A concrete mixer's drum is made in two halves, and slurry must not leak out where they meet. Please design the seal.

Both halves end in a flat flange of 1.5 mm painted sheet. Measured from the drum's axis, the flat part runs from 322.5 to 346 mm radius; inside that the sheet bends away. Ten M8 screws, equally spaced on a 335 mm radius, pull the flanges together against a stiff iron ring, with spring washers under their heads. Spun flanges are never quite flat.

Inside is wet concrete with a head of about 0.6 m, stirred for minutes at a time, then hosed out. Frost and sun follow. The drum may be opened for repair, so the seal should not be glued. 4,000 a year.

The pressure is only about 0.14 bar, so the seal's main task is to follow uneven sheet. I choose EPDM rubber, which stands weather and alkaline cement water, 2 mm thick. Tightened by 0.3 mm, it is squeezed 15%: enough to fill the waves without pushing the rubber out between the screws.

The ring reaches from 322 to 346 mm radius. Its inner edge ends where the flanges start to bend, so only a shallow groove is left for concrete to set in. Ten 9 mm holes let the screws pass and hold the ring in place while the drum is closed. About 8.5 mm of rubber remains between each hole and the mix.

It is flat and has no fine detail, so a steel-rule die cuts it from sheet in one piece, with no joint to leak.

The model, in CadQuery:

```python
"""Waist gasket."""

import cadquery as cq

M8_HOLE = 9
FLANGE_R = 346
GASKET_T = 2
WAIST_R = 335
WAIST_SCREWS = 10
RING_IN = 324

gasket = (
    cq.Workplane("XY")
    .circle(FLANGE_R)
    .circle(RING_IN - 2)
    .extrude(GASKET_T)
    .cut(
        cq.Workplane("XY")
        .polarArray(WAIST_R, 0, 360, WAIST_SCREWS)
        .circle(M8_HOLE / 2)
        .extrude(GASKET_T)
    )
)

result = gasket
```
